Top plate of a small quadcopter's body, 1,500 a year. It ties four arms together and carries circuit boards.

Datum: body centre, nose at -y. The arms lie at 45 degrees. Each is two bars, centred 5 mm either side of the arm's axis. Fasteners enter from above at 35.5 and 55.5 mm along each bar. They grip 3 mm of plate through 7 mm holes, and their 9.8 mm heads must bear fully. A second 3 mm plate lies 10 mm below.

The boards stand on M3 screws on a 30.5 mm square. The camera holder's 5.8 mm pegs come up at x ±10, y -27.5. A 2.5 mm cable tie for the battery leads needs openings near x ±8, y 27.5.

Columns rise at x ±35.05, between y ±15. Their feet reach in under the plate, with a 0.6 mm fillet in the corner. The camera holder's cheeks start at y -33.2. Each arm pulls up with 6 N, 152.5 mm from the centre.

The fasteners set the thickness at 3 mm. The outline is flat and 1,500 a year don't need a mould, so I rout it from ABS sheet. A laser would melt the edges and give off hydrogen cyanide.

- **Body:** 68.6 x 66 mm, which leaves 0.75 mm to each column's face and 0.2 mm to the camera holder. The fillets at the columns' feet set the width: they reach in to x ±34.45, and the plate ends 0.15 mm short of them. At 69.6 mm it would clear the faces by 0.25 mm, but foul the fillets by 0.35 mm on each side.
- **Lobes:** one along each arm, 22 mm wide and ending 61.5 mm from the centre. The outermost heads reach 60.4 mm, so they bear fully.
- **Strength:** the two plates share an arm's moment as a couple, 13 mm apart. That is 6 x (152.5 - 35.5) / 13 = 54 N. Across a lobe at its two holes, (22 - 14) x 3 = 24 mm2 remain, so the stress is 2.3 MPa.
- **Corners:** the inner corners between lobes and body are rounded to 3 mm, against cracks.
- **Holes:** 7 mm for the fasteners, 3.2 mm for the board screws and 6 mm for the pegs. The peg holes are repeated at the rear, where they take the cable tie. The plate is then symmetrical and can't be fitted the wrong way round.

The model, in build123d:

```python
"""Upper panel."""

import math
from build123d import *

GRID = 10
HOLE_D = 6
SHEET, PANEL_HOLE = 3, 7  # the plate's thickness, and holes that the fasteners' barbs pass freely
ARM_ANGLES = (225, 315, 45, 135)  # front left, front right, rear right, rear left, seen from the nose
FIRST_HOLE = 35.5
ROOT_LOCKS = (FIRST_HOLE, FIRST_HOLE + 2 * GRID)
ROWS = (-GRID / 2, GRID / 2)
UPPER_X = 34.3  # clears the fillets at the columns' feet, which reach in to 34.45
PANEL_Y = 33
LOBE_W = 22
LOBE_PAST = 6
LOBE_R = 5
WAIST_R = 3
STACK = 30.5
POSTS = [(x * STACK / 2, y * STACK / 2) for x in (-1, 1) for y in (-1, 1)]
STACK_HOLE = 3.2
PEG_X = 10
PEG_Y = -27.5


def on_arm(k, along, across=0, z=0):
    """A place on arm k, with x pointing outward."""
    return Rot(0, 0, ARM_ANGLES[k]) * Pos(along, across, z)


def four(x, y):
    return [(x * i, y * j) for i in (-1, 1) for j in (-1, 1)]


half_width = UPPER_X
locks = ROOT_LOCKS
more_holes = POSTS
more_d = STACK_HOLE

with BuildPart() as panel:
    with BuildSketch() as outline:
        Rectangle(2 * half_width, 2 * PANEL_Y)
        for angle in ARM_ANGLES[:2]:
            RectangleRounded(2 * (locks[-1] + LOBE_PAST), LOBE_W, LOBE_R, rotation=angle)
        corners = [*four(half_width, half_width - LOBE_W / math.sqrt(2)), *four(PANEL_Y - LOBE_W / math.sqrt(2), PANEL_Y)]
        fillet([outline.vertices().sort_by_distance(corner)[0] for corner in corners], WAIST_R)
    extrude(amount=SHEET)
    with Locations(*[on_arm(k, r, row) for k in range(4) for r in locks for row in ROWS]):
        Hole(PANEL_HOLE / 2)
    with Locations(*four(PEG_X, PEG_Y)):
        Hole(HOLE_D / 2)
    with Locations(*more_holes):
        Hole(more_d / 2)

result = panel.part
```
